Please design the bolt that pulls together a cam-lever clamp on a child's scooter handlebar. All distances are from the underside of its head.

- The head rests on a plastic washer, 17 mm across, with a 6.4 mm hole.
- The shank passes through two clamp lugs and a thin saddle.
- It screws into a steel cross barrel, 10 mm in diameter, with an M6 thread right through. With the clamp set, the barrel's thread runs from 28.1 to 38.1 mm; in the loosest clamps, from 27.3 to 37.3 mm. The tip must not stand out beyond the barrel.
- The open lever stops against the shank.

An adult sets the clamp from the head with a 5 mm hex key. The pull is 1,400 N. The head is exposed to rain and to children's hands. Yearly need: 200,000.

The thread is given, so length and head are what is left to choose. At 36 mm the bolt has about 8 mm of thread in the barrel, more than its own diameter, and its tip stays inside even in the loosest clamps.

Strength is no issue: 1,400 N / 20.1 mm² = 70 MPa, far below the 640 MPa yield of class 8.8.

The head is 13.5 mm across, to spread the load on plastic, and 6.5 mm high. Its socket, 5.1 mm across flats and 3.5 mm deep, leaves 3 mm of solid head below. Both rims are rounded by 0.6 mm so that nothing catches a hand.

At this volume the bolt is cold headed from 23MnB4 wire, with the socket formed in the same operation, then thread rolled, hardened and nickel plated against rain. A 0.6 mm chamfer starts the thread.

The model, in CadQuery:

```python
"""Clamp bolt."""

import math

import cadquery as cq

BOLT_D = 6
BOLT_L = 36
HEAD_D = 13.5
HEAD_H = 6.5
KEY_AF, KEY_DEPTH = 5.1, 3.5  # socket for a 5 mm hex key

bolt = cq.Workplane("XY").circle(HEAD_D / 2).extrude(HEAD_H).edges("%CIRCLE").fillet(0.6)
shank = cq.Workplane("XY").circle(BOLT_D / 2).extrude(-BOLT_L).faces("<Z").edges().chamfer(0.6)  # M6
socket = (
    cq.Workplane("XY")
    .workplane(offset=HEAD_H)
    .polygon(6, KEY_AF / math.cos(math.pi / 6))
    .extrude(-KEY_DEPTH)
)

result = bolt.union(shank).cut(socket)
```
